Eight identical push buttons pass a thumb's press through the face of a toy transmitter to switches on a circuit board. Datum: top of the board, on the switch's axis, z up.

- Switch: round plunger, 3.5 mm diameter, top at z 9.5, travel 0.25 mm, 1.6 N to operate. Its body ends at z 3.7.
- Face plate: from z 7.7 to z 9.3, with a 6.1 mm hole on the same axis.
- The nearest button is 9.2 mm away, centre to centre.
- The top should stand 1.5 to 2.5 mm above the face.
- The button is dropped into the face from inside before the board goes on. It must not fall out, rattle off its switch or hold the switch down if the switch is a little tall.
- 2,400,000 a year.

At 2.4 million a year the button should be one moulding with no fastener and no slide. It is a round shape in ABS: a 5.6 mm body with 0.25 mm of play to the hole all round, and a 7 mm flange that cannot pass it.

A 3.7 mm bore drops over the 3.5 mm plunger and keeps the button centred. It is 3.4 mm deep, so the flange's top rests at z 7.3. That is 0.4 mm under the face plate, enough for a tall switch not to be held down. Neighbouring flanges stay 2.2 mm apart.

The button stands 1.9 mm above the face, far more than the 0.25 mm travel, and its top is dished 0.5 mm for the thumb. Flange, bore and body all open along the axis, so two mould plates form it, with the gate on the flange, out of sight.

The part in OpenSCAD (millimetres):

```openscad
// Button. From the underside of its flange.

$fn = 96;

TX_WALL = 1.6;
FACE_Z = 27.5;
BUTTON_D = 5.6;
BUTTON_PROUD = 1.9;
FLANGE_D = 7;
FLANGE_T = 1.2;
KEY_FLOAT = 0.4;
KEY_SEAT_PLAY = 0.1;
TX_BOARD_Z = 16.6;
TX_BOARD_T = 1.6;
TX_BOARD_TOP = TX_BOARD_Z + TX_BOARD_T;
TACT_H = 9.5;
TACT_BUTTON_D = 3.5;

height = TX_WALL + BUTTON_PROUD + FLANGE_T + KEY_FLOAT;
seat = TX_BOARD_TOP + TACT_H - (FACE_Z + BUTTON_PROUD - height);
r = BUTTON_D / 2;
bore = TACT_BUTTON_D / 2 + KEY_SEAT_PLAY;  // it sits on the switch's 3.5 mm plunger, captive by its flange

// Points between a and b on an arc; it bulges left of a->b, or right if radius < 0
function arc(a, b, radius, n = 24) =
    let (
        d = b - a,
        half = norm(d) / 2,
        side = sign(radius),
        c = (a + b) / 2 - side * sqrt(radius * radius - half * half) * [-d[1], d[0]] / norm(d),
        start = atan2(a[1] - c[1], a[0] - c[0]),
        sweep = -side * 2 * asin(half / abs(radius))
    )
    [for (i = [1 : n - 1])
        c + abs(radius) * [cos(start + sweep * i / n), sin(start + sweep * i / n)]];

module profile() {
    side_top = [r - 0.05, height - 0.7];
    rim_outer = [r - 0.75, height];
    rim_inner = [r - 1.1, height];
    dish_floor = [0.4, height - 0.5];

    polygon(concat(
        [
            [0, height - 0.5],
            [0, seat],
            [bore, seat],
            [bore, 0.3],
            [bore + 0.3, 0],
            [FLANGE_D / 2, 0],
            [FLANGE_D / 2, FLANGE_T],
            [r, FLANGE_T],
            side_top
        ],
        arc(side_top, rim_outer, -0.7),
        [rim_outer, rim_inner],
        arc(rim_inner, dish_floor, 3),
        [dish_floor]
    ));
}

rotate_extrude() profile();
```
